Four leads must follow a robot's forearm as it rolls 180 degrees either way. They lie as a flat U between a turning tube and a fixed wall round it; this part is the wall. Datum: rear face of the housing, on the roll axis, depths measured inwards.

- The housing's bore is 166 mm. A cap clamps what lies on its rear face, in a recess 174.5 mm across and 2.9 mm deep. A flat lid of 1.5 mm lies in it too, between the wall's rim and the cap.
- The turning tube is 61 mm outside and passes right through.
- A belt pulley turns from 51 mm depth on. Leads must never reach it.
- The leads are 6 mm each, laced into a band 25 mm wide, centred 21 mm deep. They enter radially from one side and are tied down a quarter turn further on. Their socket, 32 mm across, is pushed out through the wall from inside.
- They may not bend tighter than 18 mm radius.
- The wall must not chafe them.
- 300 a year.

The wall needs a floor toward the pulley and a rim to be clamped by, so the shape is a cup. At 300 a year spinning needs only a former, where deep drawing would need a die set. I use 1.5 mm 5052 sheet, which spins well and leaves a smooth surface.

The cup is 160 mm outside, 3 mm clear of the bore all round. Inside, the leads' middles run at 75.5 mm radius on the wall and 33.5 mm on the tube, so the U between them has a radius of 21 mm.

The floor lies 41 mm deep, about 8 mm past the band and 8.5 mm short of the pulley. Its 65 mm hole clears the tube by 2 mm. The rim is 174 mm across. With the lid it stands 3 mm high, 0.1 mm more than the recess is deep, so the cap bears on it. A rim spun thinner than 1.4 mm would lie loose.

A 34 mm hole lets the leads in, and passes their socket with 1 mm to spare all round. Two 4.5 mm holes, 28 mm apart, take the tie across the band.

CAD program (OpenSCAD, mm):

```openscad
// Loop cup. The housing's rear face is z = 0, and depths run toward -z.

$fn = 180;

BUSH_HOLE = 34;
TIE_SPAN = 28;
TIE_HOLE = 4.5;
LOOP_WALL = 1.5; // of the tube and the cup that the wrist leads roll between

BARREL_REAR = -85;
LEADS_X = -106;
CUP_D = 160;
CUP_DEPTH = 41;
CUP_RIM = 174;
CUP_HOLE = 65;
CUP_BEND = 3;
CUP_BORE = CUP_D - 2 * LOOP_WALL;
CUP_TIE_ANGLE = 90; // degrees from the lead hole to the tie, clockwise seen from the rim
SOCKET_DEPTH = 4;

floor_z = -CUP_DEPTH - LOOP_WALL;
over = 1;

function arc(centre, r, from, to, steps = 12) =
    [for (i = [0:steps])
        let (a = from + (to - from) * i / steps)
        centre + r * [cos(a), sin(a)]];

// Drawn in radius and height.
module cup_profile() {
    floor_bend = [CUP_BORE / 2 - CUP_BEND, -CUP_DEPTH + CUP_BEND];
    rim_bend = [CUP_D / 2 + CUP_BEND, -CUP_BEND];
    polygon(concat(
        [[CUP_HOLE / 2, -CUP_DEPTH]],
        arc(floor_bend, CUP_BEND, -90, 0),
        arc(rim_bend, CUP_BEND + LOOP_WALL, 180, 90),
        [[CUP_RIM / 2, LOOP_WALL], [CUP_RIM / 2, 0]],
        arc(rim_bend, CUP_BEND, 90, 180),
        arc(floor_bend, CUP_BEND + LOOP_WALL, 0, -90),
        [[CUP_HOLE / 2, floor_z]]
    ));
}

// Drilled from z = 0 down.
module drill(d, depth) {
    translate([0, 0, -depth])
        cylinder(d = d, h = depth + over);
}

module tie_holes() {
    for (u = [-TIE_SPAN / 2, TIE_SPAN / 2])
        translate([u, 0, 0])
            drill(TIE_HOLE, LOOP_WALL + 0.5);
}

module cup() {
    difference() {
        rotate_extrude()
            cup_profile();

        // lead hole
        translate([CUP_D / 2, 0, LEADS_X - BARREL_REAR])
            rotate([0, 90, 0])
                drill(BUSH_HOLE, SOCKET_DEPTH);

        // tie, drilled from the bore outwards
        rotate([0, 0, -CUP_TIE_ANGLE])
            translate([CUP_BORE / 2, 0, LEADS_X - BARREL_REAR])
                rotate([0, -90, 0])
                    tie_holes();
    }
}

cup();
```
